Half of a robot's upper arm is wanted, the half that holds the elbow motor. Take the shoulder axis at the arm's mid-plane as datum, with z along the arm, y to its back and this half on the −x side. The other half meets it at x 0, with 3 mm pegs 2.4 long at y ±9, z 12 and an M3 bolt at z 40.5. A shoulder motor's 5 mm shaft, 3 mm across its flats, enters from −x to x −4, and the hub turns in a fork whose cheek is at x −9.6. The elbow motor, 28 mm across and 19 long, has its ears at x −10, with M3 holes at y ±17.5, z 72, and its shaft, with a 9 mm boss round it, at z 80. The forearm runs at x −14.6. Each joint has a 40° wide lug, 6.2 to 9 mm from its axis and 1.2 mm deep in this half. The shoulder's lug is fixed straight below its axis; the elbow's points along the forearm. From upright the shoulder goes 75° back and 100° forward; from straight the elbow goes 90° back and 126° forward. Five 1.1 mm wires leave at the shoulder end. Each motor gives 0.08 N m and reaches 60 °C; build 100 yearly.

Two widths are set by the neighbours. The neck is 9.2 mm to its outer face, 0.4 mm clear of the fork, and the head is 14.4 mm, to carry the motor. That leaves a 4.4 mm wall outside the motor's ears, 0.2 mm clear of the forearm, with countersunk screws so the forearm can pass.

The shoulder shaft enters a flatted socket with 0.2 mm of play. A 2 mm screw from the hub's tail bears on the flat and takes it up.

Curved grooves at both joints are as long as the travel plus the lug's 40°, so their ends are the stops. They are 1.8 mm deep, 0.6 mm more than the lug needs, because the floors print on support.

The neck is hollowed to 2 mm walls. This saves mass and gives the wires a way down to a slot in the tail. The half is PETG for the heat, printed on the head's outer face with support under the neck.

The model, in CadQuery:

```python
"""Arm motor half."""

import math

import cadquery as cq

LEAN = 53.5  # upper arm, back from upright
PITCH = 17.5  # forearm, above level
FOLD = 90 + LEAN - PITCH  # elbow, forward from straight
SHOULDER_BACK, SHOULDER_FORWARD = 75, 100  # from upright
ELBOW_BACK = 90  # from straight
PLAY = 0.15  # a side, where prints push together
EDGE = 0.4  # lead-in of the shaft's socket
M3, M3_CLEAR, M3_BORE = 3, 3.3, 6.2  # thread, clearance hole, counterbore
TAP2_PILOT = 1.6
LAYER = 0.2  # thicknesses that mate are whole layers
SUNK_HEAD, SUNK_HEAD_H, UNDER_FLUSH = 5.5, 1.65, 0.2  # ISO 7046 M3, let in below the face
PEG_D, PEG_H = 3, 2.4
STOP_IN, STOP_OUT, STOP_SPAN, STOP_DEEP = 6.2, 9, 40, 1.2  # stop lugs of shoulder and elbow: radii, degrees, reach into their grooves
STOP_GROOVE = STOP_DEEP + 3 * LAYER  # its floor is printed on support, and stays clear of the lug
CAN_OFFSET = 8
EAR_PITCH = 35
BOSS_D = 9
SHAFT_D = 5
FLATS = 3
BOSS_HOLE = BOSS_D + 0.5
SOCKET_PLAY = 0.2  # taken up by the lock screws
UPPER_ARM, ARM_D, NECK, HEAD, BAY = 80, 29, 9.2, 14.4, 10
HEAD_FROM, HEAD_CORNER, HEAD_ROUND, BAY_FROM, DISC_R = 34, 37.5, 3.2, 50, 21
ARM_BOLT_Z = 40.5
LOCK_X = 5.5
SLOT_W, SLOT_D, SLOT_R = 4.6, 12, 2
ARM_WALL, POCKET_FROM, ARM_BOLT_SUNK = 2, 7, 3.6
ARM_PEG = (9, 12)
BAY_WAY_W, BAY_WAY_Y, BAY_WAY_D = 14, 3.5, 15
ELBOW_CAN_Z = UPPER_ARM - CAN_OFFSET


def across(x, z=0):
    """A workplane across the x axis: its x is y, its y is z, and it faces +x."""
    return cq.Workplane("YZ", origin=(x, 0, z))


def both(x, *rest):
    return [(x, *rest), (-x, *rest)]


def polar(radius, angle):
    return radius * math.cos(math.radians(angle)), radius * math.sin(math.radians(angle))


def stop_groove(x, z, first, last):
    """The way of a stop lug between two angles; its ends are the joint's stops."""
    inner, outer = STOP_IN - 2 * PLAY, STOP_OUT + 2 * PLAY
    start, middle, end = first - STOP_SPAN / 2, (first + last) / 2, last + STOP_SPAN / 2
    return (
        across(x, z)
        .moveTo(*polar(inner, start))
        .threePointArc(polar(inner, middle), polar(inner, end))
        .lineTo(*polar(outer, end))
        .threePointArc(polar(outer, middle), polar(outer, start))
        .close()
        .extrude(STOP_GROOVE)
    )


def shaft_socket(x, depth):
    """Room for a 28BYJ-48 shaft, 5 mm with flats 3 mm apart across z, from x inwards, with its lead-in."""
    r, flats = (SHAFT_D + SOCKET_PLAY) / 2, FLATS + SOCKET_PLAY
    socket = across(x).circle(r).extrude(depth).intersect(across(x).rect(2 * SHAFT_D, flats).extrude(depth))
    lead_in = (
        across(x)
        .circle(r + EDGE)
        .extrude(EDGE, taper=45)
        .intersect(across(x).rect(2 * SHAFT_D, flats + 2 * EDGE).extrude(EDGE, taper=45))
    )
    return socket.union(lead_in)


def counterbore(x, z, depth, through):
    """For a pan head on the side that lies on the bed, with two stepped layers
    so that the ceiling prints as straight bridges along z, then y."""
    return (
        across(x + depth, z)
        .rect(M3_CLEAR, M3_BORE)
        .extrude(LAYER)
        .intersect(across(x, z).circle(M3_BORE / 2).extrude(through))
        .union(across(x + depth, z).rect(M3_CLEAR, M3_CLEAR).extrude(2 * LAYER))
        .union(across(x, z).circle(M3_BORE / 2).extrude(depth))
        .union(across(x, z).circle(M3_CLEAR / 2).extrude(through))
    )


# Hub, neck, and one wall of the elbow motor's bay
r = ARM_D / 2
head = (
    across(0)
    .moveTo(r, HEAD_CORNER)
    .lineTo(r, ELBOW_CAN_Z)
    .lineTo(-r, ELBOW_CAN_Z)
    .lineTo(-r, HEAD_CORNER)
    .threePointArc((0, HEAD_FROM), (r, HEAD_CORNER))
    .close()
    .extrude(-HEAD)
    .union(across(0, ELBOW_CAN_Z).circle(DISC_R).extrude(-HEAD))
    .faces("<X")
    .edges("<Z")
    .fillet(HEAD_ROUND)
)
half = (
    across(0)
    .moveTo(-r, 0)
    .threePointArc((0, -r), (r, 0))
    .lineTo(r, BAY_FROM)
    .lineTo(-r, BAY_FROM)
    .close()
    .extrude(-NECK)
    .union(head)
    .cut(
        cq.Workplane(origin=(0, 0, BAY_FROM))
        .box(2 * BAY, 3 * DISC_R, 3 * DISC_R, centered=(True, True, False))
    )
    .faces(">X")
    .edges()
    .chamfer(0.25)  # the seam
)

# lightening pocket and wire way
pocket_d = NECK - ARM_WALL
peg_lands = (
    across(0)
    .pushPoints(both(r, 0))
    .rect(2 * (r - ARM_PEG[0] + PEG_D), 2 * (ARM_PEG[1] + PEG_D))
    .extrude(-pocket_d)
    .edges("|X")
    .fillet(2)
)
pocket = (
    across(0, (POCKET_FROM + BAY_FROM - ARM_WALL) / 2)
    .rect(ARM_D - 2 * ARM_WALL, BAY_FROM - ARM_WALL - POCKET_FROM)
    .extrude(-pocket_d)
    .edges("|X")
    .fillet(2)
    .cut(across(0, ARM_BOLT_Z).circle(4).extrude(-pocket_d))
    .cut(across(0, ARM_BOLT_Z).center(-r / 2, 0).rect(r, ARM_WALL).extrude(-pocket_d))
    .cut(peg_lands)
)
half = half.cut(pocket)

# the wires leave by the hub's tail
half = half.cut(
    cq.Workplane().rect(SLOT_W, SLOT_D).extrude(r + 1, both=True).edges("|Z").fillet(SLOT_R)
)
half = half.cut(
    cq.Workplane(origin=(0, BAY_WAY_Y, BAY_FROM)).box(BAY_WAY_W, BAY_WAY_D, 2 * ARM_WALL + 1)
)

half = half.cut(shaft_socket(-NECK, NECK))
half = half.cut(stop_groove(-NECK, 0, -90 - SHOULDER_FORWARD, -90 + SHOULDER_BACK))  # the shoulder's stop
half = half.cut(cq.Workplane(origin=(-LOCK_X, 0, 0)).circle(TAP2_PILOT / 2).extrude(-r))
half = half.cut(across(0, UPPER_ARM).circle(BOSS_HOLE / 2).extrude(-HEAD))
half = half.cut(
    across(0)
    .pushPoints([(0, ARM_BOLT_Z), *both(EAR_PITCH / 2, ELBOW_CAN_Z)])
    .circle(M3_CLEAR / 2)
    .extrude(-HEAD)
)

# countersinks for M3 screws to ISO 7046
sunk_r = SUNK_HEAD / 2 + PLAY
rim = UNDER_FLUSH + SUNK_HEAD_H - (sunk_r - M3 / 2)
ears = both(EAR_PITCH / 2, ELBOW_CAN_Z)
half = half.cut(across(-HEAD).pushPoints(ears).circle(sunk_r).extrude(rim))
half = half.cut(
    across(-HEAD + rim).pushPoints(ears).circle(sunk_r).extrude(sunk_r - M3_CLEAR / 2, taper=45)
)

half = half.cut(stop_groove(-HEAD, UPPER_ARM, 90 - ELBOW_BACK, 90 + FOLD))  # the elbow's stop
half = half.cut(counterbore(-HEAD, ARM_BOLT_Z, ARM_BOLT_SUNK, HEAD))

# a round hole and a slot for two pegs
half = half.cut(
    across(0, ARM_PEG[1])
    .pushPoints([(ARM_PEG[0], 0)])
    .circle(PEG_D / 2 + PLAY)
    .extrude(-(PEG_H + LAYER))
)
half = half.cut(
    across(0, ARM_PEG[1])
    .pushPoints([(-ARM_PEG[0], 0)])
    .slot2D(PEG_D + 6 * PLAY, PEG_D + 2 * PLAY)
    .extrude(-(PEG_H + LAYER))
)

result = half
```
